Our centrifuge's drive stands on three soft mounts. Alone it weighs about 150 g, and an unevenly loaded rotor swings it too far: add at least 200 g. Its spread counts as well as its mass, because the drive also rocks.

Datum: shaft axis and the mounts' top faces, in mm. The mounts are 10 in diameter at 23 radius, at 30, 150 and 270°, with M4 studs 10 long pointing up. The studs must also take a 1.5 plate and a 3.2 nut above this part. The motor's housing needs a 31 bore. Free room reaches from −13 to 6, to 40 radius, and to 60 along the x axis within 20 of it.

The earth lead ends here on an M4 screw, which must be reachable from above once the drive is in. The load is 35 N, turning at 5,500 rpm. Order quantity is 5,000 a year.

Mass in a small space, with levels that all face up or down, suits pressed and sintered steel: no machining except one tapped hole, and it conducts to earth. Plating keeps it from rusting, once resin has sealed its pores; open ones would trap the plating bath and rust from within.

A shelf 4 mm thick lies on the mounts. With plate and nut it uses 8.7 mm of the 10 mm studs. The rest of the mass goes outward, where it resists rocking best: a ring of 38 mm outer radius and 5 mm wall hangs 11.5 mm below the mounts' tops. Its inner radius of 33 mm leaves 5 mm beside the rubber.

Two ears, 30 mm wide and 5 mm thick, carry mass out to 52 mm. One has the M4 earth hole 45 mm from the axis, outside the ring, so a screwdriver reaches it from above.

The volume is about 32 cm³, which at 6.6 g/cm³ makes 210 g. All walls are straight, so the punches can press it.

The part in build123d (millimetres):

```python
"""Drive weight. Clamped under the motor plate; its mass keeps the swing of an unevenly loaded rotor small.
The mounts' top faces are at z = 33.5 here (SHELF_Z), not at 0."""

from math import cos, radians, sin
from build123d import *

UP = (Align.CENTER, Align.CENTER, Align.MIN)
BELL_R = 15.5
STUD_HOLE = 4.4
WEIGHT_R, WEIGHT_Z, SHELF_T, RING_T, EAR_X, EAR_W, EARTH_X = 38, 22, 4, 5, 52, 30, 45
MOUNT_R = 23
MOUNT_Z = 18.5
MOUNT_ANGLES = (30, 150, 270)
BUFFER_H = 15
STUD = 4
MOUNTS = [(MOUNT_R * cos(radians(a)), MOUNT_R * sin(radians(a))) for a in MOUNT_ANGLES]
SHELF_Z = MOUNT_Z + BUFFER_H

with BuildPart() as weight:
    with BuildSketch(Plane.XY.offset(WEIGHT_Z)):
        RectangleRounded(2 * EAR_X, EAR_W, RING_T)
    extrude(amount=RING_T)
    with Locations((0, 0, WEIGHT_Z)):
        Cylinder(WEIGHT_R, SHELF_Z + SHELF_T - WEIGHT_Z, align=UP)
        Cylinder(WEIGHT_R - RING_T, SHELF_Z - WEIGHT_Z, align=UP, mode=Mode.SUBTRACT)
    Hole(BELL_R)
    with Locations(*MOUNTS):
        Hole(STUD_HOLE / 2)
    with Locations((EARTH_X, 0)):
        Hole(STUD / 2)  # M4 for the earth screw

result = weight.part
```
